Two posts at the nose of a small quadcopter hold the battery deck above the bottom plate. The camera housing also slides onto them.

- The faces of the two plates are 25.5 mm apart, and the posts alone set this distance.
- At each end an M2 x 5 screw comes through a 1.5 mm plate.
- The housing grips each post with springing collars near its top and bottom. It is made to suit the post's diameter, up to 4 mm, and needs an even surface without steps.
- Load: up to 9 N of compression on each post, and knocks from the side in a crash.
- The housing is pushed on from above by hand.
- 2,000 a year, used outdoors.

The collars want a plain cylinder, so the post is one diameter from end to end, turned from 6061-T6 bar and anodised. A hexagon would give a spanner something to hold, but the collars would grip only its corners.

At 3.5 mm across, 0.75 mm of wall remains round the M2 thread. That is 6.5 mm² of metal, and 9 N gives 1.4 MPa. Compression doesn't decide the size; the thread's wall does.

The screws reach 3.5 mm into the post. The thread is 6 mm deep in a 7.5 mm hole, so a screw can't bottom before it clamps. The middle of the post stays solid, which helps it against side knocks.

Both ends are alike, so it can't be fitted upside down. Their 0.2 mm chamfers lead the collars on.

The model, in FreeCAD:

```python
"""Long standoff."""

import FreeCAD as App
import Part
from FreeCAD import Vector

PLATE_T = 1.5
ARM_T = 4
DECK_GAP = 20
ARM_Z = 5                                   # the bottom plate's upper face, above the ground; the post stands on it
MIDDLE_Z = ARM_Z + ARM_T
DECK_Z = MIDDLE_Z + PLATE_T
TOP_Z = DECK_Z + DECK_GAP
POST_D, POST_EDGE, POST_THREAD, POST_DRILL, POST_TAP_DEPTH, POST_DRILL_DEPTH = 3.5, 0.2, 2, 1.6, 6, 7.5
LONG_POST = TOP_Z - ARM_Z


def turned(profile):
    """A half section (r, z) to revolve about z."""
    points = [Vector(r, 0, z) for r, z in profile]
    return Part.Face(Part.makePolygon(points + points[:1]))


length = LONG_POST

thread, core = POST_THREAD / 2, POST_DRILL / 2
hole = [(thread, 0), (thread, POST_TAP_DEPTH), (core, POST_TAP_DEPTH), (core, POST_DRILL_DEPTH), (0, POST_DRILL_DEPTH + 0.3 * POST_DRILL)]
section = turned([(POST_D / 2 - POST_EDGE, 0), (POST_D / 2, POST_EDGE), (POST_D / 2, length - POST_EDGE), (POST_D / 2 - POST_EDGE, length), *[(r, length - z) for r, z in hole], *hole[::-1]])
post = section.revolve(Vector(0, 0, 0), Vector(0, 0, 1), 360)

result = post
Part.show(result)
```
